Background: in a rolling basket rack, each basket's tube rim is screwed to four upright legs. The rim's wall is too thin for a thread, so this part gives the screw its hold and the leg its seat.

Distances are from the rim's outer face, outward positive:
- Rim: 13 mm tube, 0.8 mm wall, with an 8.1 mm hole through both walls.
- Leg: 18 mm tube, square to the rim, with its near side at +1.5 mm. It must be held square to the basket.
- Screw: M5 x 0.8, coming through the leg and ending at -9.5 mm.
- The screw pulls with 3 kN. Sway adds 2.6 Nm about the rim's own axis.
- It must withstand retightening and damp.
- 800,000 a year are needed.

The part has to fit two tubes that cross at right angles. Cutting two crossed hollows, one of them round a shank, is slow work, so it is metal injection moulded, and both come from the mould. 16MnCr5, left soft, can be welded to the rim. Bare, it would rust in the damp, so the nut is chrome plated together with the basket, after welding and tapping.

The 14 mm head has a hollow 3 mm deep that fits the leg and stops it turning out of square. Below it a tapered skirt is coped to the rim's 6.5 mm radius, so its edge meets the tube all round and gives the weld a closed seam.

The 8 mm shank runs through both walls and is welded at the inner one as well. The 2.6 Nm then becomes about 200 N at each wall, 13 mm apart, instead of bending one thin wall.

The M5 thread runs right through and engages the screw over 11 mm. It is cut after welding, so heat cannot distort it. Half a degree of draft frees head and shank from the mould.

The model, in OpenSCAD:

```openscad
/*
Saddle nut. Welded to both walls of the rim, then tapped M5. The leg lies in its hollow, along x, which holds it square to the basket.
Its skirt is coped to the rim, which lies along y, so that its edge meets the tube all round.
*/

$fn = 96;

FRAME_D = 18;
RIM_D = 13;
SCREW_D = 5;
SADDLE_D = 14;
SADDLE_DEPTH = 3;
SKIRT_TAPER = 20;
NUT_DRAFT = 0.5;
NUT_SEAT = 1.5;
NUT_D = 8;
NUT_CHAMFER = 0.5;
NUT_HEAD_H = NUT_SEAT + SADDLE_DEPTH;
SKIRT_Z = NUT_SEAT / 2;
tapped = true;

function tapered(r, h, taper) = r - h * tan(taper);

module head() {
    h = NUT_HEAD_H - SKIRT_Z;
    translate([0, 0, SKIRT_Z])
        cylinder(h = h, r1 = SADDLE_D / 2, r2 = tapered(SADDLE_D / 2, h, NUT_DRAFT));
}

module skirt() {
    h = RIM_D / 2;
    translate([0, 0, SKIRT_Z])
        mirror([0, 0, 1])
            cylinder(h = h, r1 = SADDLE_D / 2, r2 = tapered(SADDLE_D / 2, h, SKIRT_TAPER));
}

module rim() {
    translate([0, 0, -RIM_D / 2])
        rotate([90, 0, 0])
            cylinder(h = 2 * SADDLE_D, d = RIM_D, center = true);
}

module stem() {
    h = SKIRT_Z + RIM_D;
    translate([0, 0, SKIRT_Z])
        mirror([0, 0, 1])
            rotate_extrude()
                polygon([
                    [0, 0],
                    [NUT_D / 2, 0],
                    [tapered(NUT_D / 2, h - NUT_CHAMFER, NUT_DRAFT), h - NUT_CHAMFER],
                    [tapered(NUT_D / 2, h, NUT_DRAFT) - NUT_CHAMFER, h],
                    [0, h]
                ]);
}

module leg() {
    translate([0, 0, NUT_SEAT + FRAME_D / 2])
        rotate([0, 90, 0])
            cylinder(h = 2 * SADDLE_D, d = FRAME_D, center = true);
}

module nut() {
    difference() {
        union() {
            difference() {
                union() {
                    head();
                    skirt();
                }
                rim();
            }
            stem();
        }
        leg();
        if (tapped)
            cylinder(h = 4 * RIM_D, d = SCREW_D, center = true);
    }
}

nut();
```
